Please design the bearing in the beam of a record cleaning arm. The arm hangs on a fixed upright pin through this part and must swing, tilt and roll almost without friction. Heights are from the beam's top face.

- Beam: aluminium strip 1.21 mm thick and 12 mm wide, with a 5.9 mm hole. No play allowed.
- Pin: hardened ball, 1.6 mm across, centre 0.5 mm up, on a 1.2 mm needle. The post's flat top, 5 mm across, lies 6.0 mm down.
- Tilt: at least 10° every way, then a stop, without touching the post.
- At that stop the arm, 0.22 N in weight, still pulls forward with 3.2 N mm. It must not climb off the pin.
- The arm lifts straight off by hand.

A thumb may press on top with 100 N. It is visible from above, and charge passes through it. 10,000 a year.

Brass C260 is ductile enough to cold head and conducts well. Nickel and chrome give the visible dome its finish.

A knurled 6 mm neck bites into the 5.9 mm hole. It goes in from below up to a 7.5 mm flange, so the beam lies on metal. Above, a dome 2 mm high leaves 0.7 mm over the socket.

The socket's round bottom has a 0.9 mm radius and centres itself on the ball. Its mouth, 3.7 mm wide and 5.2 mm below the datum, meets the needle at 12°. The skirt is 5 mm across there and clears the post.

At that stop the side of the socket is pressed on the ball with 3.2 / 6 = 0.53 N. The first 1 mm of wall is straight, so the lift is 0.53 × tan 12° = 0.11 N, well under 0.22 N. A flare from the seat down would stand at 22° and lift with 0.21 N, almost the arm's whole weight. Nothing is undercut, so the arm lifts off and the punch withdraws.

The model, in OpenSCAD:

```openscad
// Pivot cap.

$fn = 96;

POINT_R = 0.8;  // a ball, which can tilt in a straight-walled socket and is blunt when the beam is off
BEAM_T = 1.21;
DOME_D = 6;
DOME_H = 2;
DOME_R = (pow(DOME_D / 2, 2) + pow(DOME_H, 2)) / (2 * DOME_H);
FLANGE_D = 7.5;  // the beam lies on it
FLANGE_T = 0.8;
SKIRT_D = 5;
SKIRT_L = 4;
MOUTH_D = 3.7;  // at full tilt the mouth bears on the needle
SOCKET_R = 0.9;  // the point turns in the round bottom; the straight wall keeps it in at full tilt
SOCKET_WALL = 1;
PIVOT_RISE = 0.5;  // the centre of the point lies above the beam's top face
SOCKET_CENTRE = PIVOT_RISE + POINT_R - SOCKET_R;
CAP_OUTLINE = [
    [SOCKET_R, SOCKET_CENTRE - SOCKET_WALL],
    [MOUTH_D / 2, -BEAM_T - SKIRT_L],
    [SKIRT_D / 2, -BEAM_T - SKIRT_L],
    [FLANGE_D / 2, -BEAM_T - FLANGE_T],
    [FLANGE_D / 2, -BEAM_T],
    [DOME_D / 2, -BEAM_T]
];

// Points on an arc centred on the axis at height z; angles are from the vertical.
function arc(r, z, from, to, steps = $fn / 4) = [
    for (i = [0 : steps])
        let (a = from + (to - from) * i / steps)
        [r * sin(a), z + r * cos(a)]
];

module cap() {
    rotate_extrude()
        polygon(concat(
            arc(SOCKET_R, SOCKET_CENTRE, 0, 90),
            CAP_OUTLINE,
            arc(DOME_R, DOME_H - DOME_R, acos((DOME_R - DOME_H) / DOME_R), 0)
        ));
}

cap();
```
